Between a hip's roll drive and its pitch drive we need one stiff bracket. Datum: pitch axis = z (outboard), x forward, y up; the pitch drive's output face is z = 0.

- Pitch drive: its flange rests at z = 25, its 118 mm nose points inboard; eight M5 threads on 129 mm, first at 22.5°.
- Roll drive: its output faces forward at x = -95, about y = 0, z = -23. It is 58 mm wide and stands 2.5 mm proud of a still cover; eight M6 threads on 40 mm, first at 22.5°, and a 5 mm dowel at y = 0, z = 1.
- The thigh's hub, a cup of 70.5 mm inner and 73.5 mm outer radius, turns up to z = 12. A screw ear at its rear reaches 82 mm radius, up to z = 4, and swings past the roll drive's output.
- A strap lands on the z = 25 side with two M5 screws at x = -78, y = ±12.

A running step brings 1,384 N and 191 N m about the roll axis; the pitch drive adds up to 229 N m. One shape serves both hips, 40 a year.

Two drives at right angles give an angle bracket: a ring round the pitch drive's nose and a plate on the roll drive's output. I mill it from one block of 7075, since a joint would fall in the most loaded corner.

The ring is 144 mm outside, 118 mm inside and 12 mm thick, so it ends at z = 13, 1 mm clear of the hub. Its M5 heads stand inboard, inside the hub's cup, so no counterbore weakens it.

The plate is 11.5 mm thick in front of the output and reaches 1.5 mm round it as a pilot, which leaves 1 mm to the still cover. It narrows to a 32 mm radius about the roll axis. The M6 heads sit in 12 mm counterbores over 5.5 mm of metal. The thigh's ear passes 1.5 mm in front of plate and heads, and 1.1 mm from the fillet between plate and ring, so none of the three may grow forward.

Ring and plate meet in a 12 mm fillet, where I estimate up to 105 MPa, still to be tested. The bracket is symmetric about y = 0, dowel hole included, so it fits either hip.

The model, in CadQuery:

```python
"""Hip cradle. Carries the pitch drive on the roll drive's output; drawn in the pitch drive's frame."""

import math
import cadquery as cq

DOWEL_SLIP = 0.03  # a stock oversize reamer, for a hole that slips over a dowel beside a pilot or pin
LEAD = 0.5  # lead-in chamfer
PITCH = {5: 0.8}
CLEARANCE = {5: 5.5, 6: 6.6}
RECESS = 1.5  # depth of a link's pilot on an output flange

# large drive, on the cradle's ring
NOSE = 118  # pilot diameter
STEP = 25  # z of the mounting face
MOUNT = (8, 5, 129)  # count, thread, circle

# medium drive, behind the cradle's plate
LAND = 58  # output flange's pilot and seal land
OUTPUT = (8, 6, 40)  # count, thread, circle
OUTPUT_GRIP = 5.5
DOWEL = 5

ROLL_X = -95
PITCH_Y = -23
CRADLE_D, CRADLE_T, CRADLE_HALF, CRADLE_HUB, CRADLE_PLATE = 144, 12, 44, 32, 11.5  # in the pitch drive's frame
CRADLE_Z, CRADLE_FILLET = STEP - CRADLE_T, 12  # the fillet lies between plate and ring
POST_X = (-90, -72)
POST_FOOT = 16
POST_THREAD, POST_LENGTH = 5, 25


def belt(workplane, *rolls):
    """The outline of a belt that runs anticlockwise round circles (u, v, radius)."""
    headings = []
    for (u0, v0, r0), (u1, v1, r1) in zip(rolls, rolls[1:] + rolls[:1]):
        headings.append(math.atan2(v1 - v0, u1 - u0) - math.asin((r1 - r0) / math.hypot(u1 - u0, v1 - v0)))
    for k, (u, v, r) in enumerate(rolls):
        start = headings[k - 1]
        turn = (headings[k] - start) % math.tau
        first, middle, last = [
            (u + r * math.sin(start + turn * t), v - r * math.cos(start + turn * t)) for t in (0, 0.5, 1)
        ]
        workplane = workplane.lineTo(*first) if k else workplane.moveTo(*first)
        workplane = workplane.threePointArc(middle, last)
    return workplane.close()


back, face, radius = ROLL_X - RECESS, ROLL_X + CRADLE_PLATE, CRADLE_D / 2

cradle = belt(
    cq.Workplane("XY", origin=(0, 0, PITCH_Y - CRADLE_HUB)),
    (0, 0, radius),
    (back + 4, CRADLE_HALF - 4, 4),
    (back + 4, 4 - CRADLE_HALF, 4),
).extrude(STEP - PITCH_Y + CRADLE_HUB)

# room under the ring and in front of the plate
cradle = cradle.cut(
    cq.Workplane("XZ", origin=(0, radius, 0))
    .moveTo(face, -100)
    .lineTo(2 * radius, -100)
    .lineTo(2 * radius, CRADLE_Z)
    .lineTo(face + CRADLE_FILLET, CRADLE_Z)
    .tangentArcPoint((face, CRADLE_Z - CRADLE_FILLET), relative=False)
    .close()
    .extrude(CRADLE_D)
)

# the plate narrows to the roll drive's flange
front = cq.Workplane("YZ", origin=(back, 0, 0))
plate = belt(
    front,
    (0, PITCH_Y, CRADLE_HUB),
    (CRADLE_HALF + 6, 4, 4),
    (-CRADLE_HALF - 6, 4, 4),
).extrude(face - back)
waste = (
    cq.Workplane("YZ", origin=(back, 0, 0))
    .center(0, -50)
    .rect(2 * radius, 100)
    .extrude(face - back)
    .cut(plate)
)
cradle = cradle.cut(waste)

# the pitch drive's seat
cradle = cradle.cut(cq.Workplane("XY", origin=(0, 0, CRADLE_Z)).circle(NOSE / 2).extrude(CRADLE_T))
cradle = (
    cradle.faces(">Z")
    .edges("%CIRCLE")
    .filter(lambda e: abs(e.radius() - NOSE / 2) < 0.01)
    .chamfer(LEAD)
)
count, thread, circle = MOUNT
cradle = cradle.cut(
    cq.Workplane("XY", origin=(0, 0, CRADLE_Z))
    .polarArray(circle / 2, 180 / count, 360, count)
    .circle(CLEARANCE[thread] / 2)
    .extrude(CRADLE_T)
)

# a link's pilot, screw holes and dowel hole on the roll drive's output flange
# the roll output's dowel lies on the cradle's plane of symmetry
roll = cq.Plane(origin=(ROLL_X, 0, PITCH_Y), xDir=(0, 0, -1), normal=(-1, 0, 0))
cradle = cradle.cut(cq.Workplane(roll).circle(LAND / 2).extrude(RECESS))
cradle = (
    cradle.faces("<X")
    .edges("%CIRCLE")
    .filter(lambda e: abs(e.radius() - LAND / 2) < 0.01)
    .chamfer(LEAD)
)
count, thread, circle = OUTPUT
cradle = cradle.cut(
    cq.Workplane(roll)
    .polarArray(circle / 2, 180 / count, 360, count)
    .circle(CLEARANCE[thread] / 2)
    .extrude(-OUTPUT_GRIP)
)
cradle = cradle.cut(
    cq.Workplane(roll)
    .center(DOWEL - LAND / 2, 0)
    .circle((DOWEL + DOWEL_SLIP) / 2)
    .extrude(-5)
)
cradle = cradle.cut(
    cq.Workplane(roll)
    .workplane(offset=-OUTPUT_GRIP)
    .polarArray(circle / 2, 180 / count, 360, count)
    .circle(12 / 2)  # wide enough for a counterbore that reaches past the ring
    .extrude(-2 * CRADLE_PLATE)
)

# tapped holes for the posts, blind with the core drilled on
posts = [(POST_X[1] - 6, y) for y in (-12, 12)]
thread_depth = POST_LENGTH + 1.5 * PITCH[POST_THREAD] - POST_FOOT
core_depth = thread_depth + 2 * PITCH[POST_THREAD]
for diameter, depth in ((POST_THREAD, thread_depth), (POST_THREAD - PITCH[POST_THREAD], core_depth)):
    cradle = cradle.cut(
        cq.Workplane("XY", origin=(0, 0, STEP)).pushPoints(posts).circle(diameter / 2).extrude(-depth)
    )

result = cradle
```
